The front of a small walking robot's body needs a panel that carries its power switch.

- It stands upright between two horizontal plates, each 2 mm thick, with 30 mm between them.
- Each plate has two slots, 10.6 x 5.3 mm, centred 13 mm left and right of the middle. The plates are closed over the panel, and nothing else holds it.
- The toggle switch sits in the middle. Its M6 bush is 9 mm long. A 0.5 mm lock washer goes behind the panel, a 0.6 mm washer and a 2 mm nut in front.
- The load is a finger on the lever. Use is indoors.
- 10 a year.

The slots suggest a flat plate with tabs, held captive once the body is closed, with no screws. I cut it by laser from 5 mm ABS.

The bush limits the thickness: 9 - 0.5 - 5 - 0.6 - 2 leaves 0.9 mm of thread beyond the nut. A 6 mm plate would leave the nut 0.1 mm short of full thread.

Between the body plates the panel is 29.7 mm high, so they close without forcing it. The two tabs are 10 mm wide and 34 mm high overall, flush with the plates' outer faces, and have 0.3 mm of play at each side. The panel is 36 mm wide, flush with the tabs' outer edges. The switch hole is 6.2 mm. Eight 2.2 mm holes surround it on an 8 mm grid; being finer than the sheet is thick, they are drilled.

The model, in build123d:

```python
"""Nose plate, drawn lying flat: y is its height, and z runs from its back to its front."""

from build123d import *

FLANGE_OUT = 15
SPARE_D = 2.2
TAB_PLAY = 0.3
PLATE_T, PLATE_GAP = 2, 2 * FLANGE_OUT
NOSE_W = 36
NOSE_T = 5
NOSE_TAB = 10
NOSE_TAB_X = 13
NOSE_GRID = 8
SWITCH_HOLE = 6.2
NOSE_HOLES = [(i * NOSE_GRID, k * NOSE_GRID) for i in (-1, 0, 1) for k in (-1, 0, 1) if i or k]

with BuildPart() as plate:
    with BuildSketch():
        Rectangle(NOSE_W, PLATE_GAP - TAB_PLAY)
        with Locations((NOSE_TAB_X, 0), (-NOSE_TAB_X, 0)):
            Rectangle(NOSE_TAB, PLATE_GAP + 2 * PLATE_T)
    extrude(amount=NOSE_T)
    Hole(SWITCH_HOLE / 2)
    with Locations(*NOSE_HOLES):
        Hole(SPARE_D / 2)

result = plate.part
```
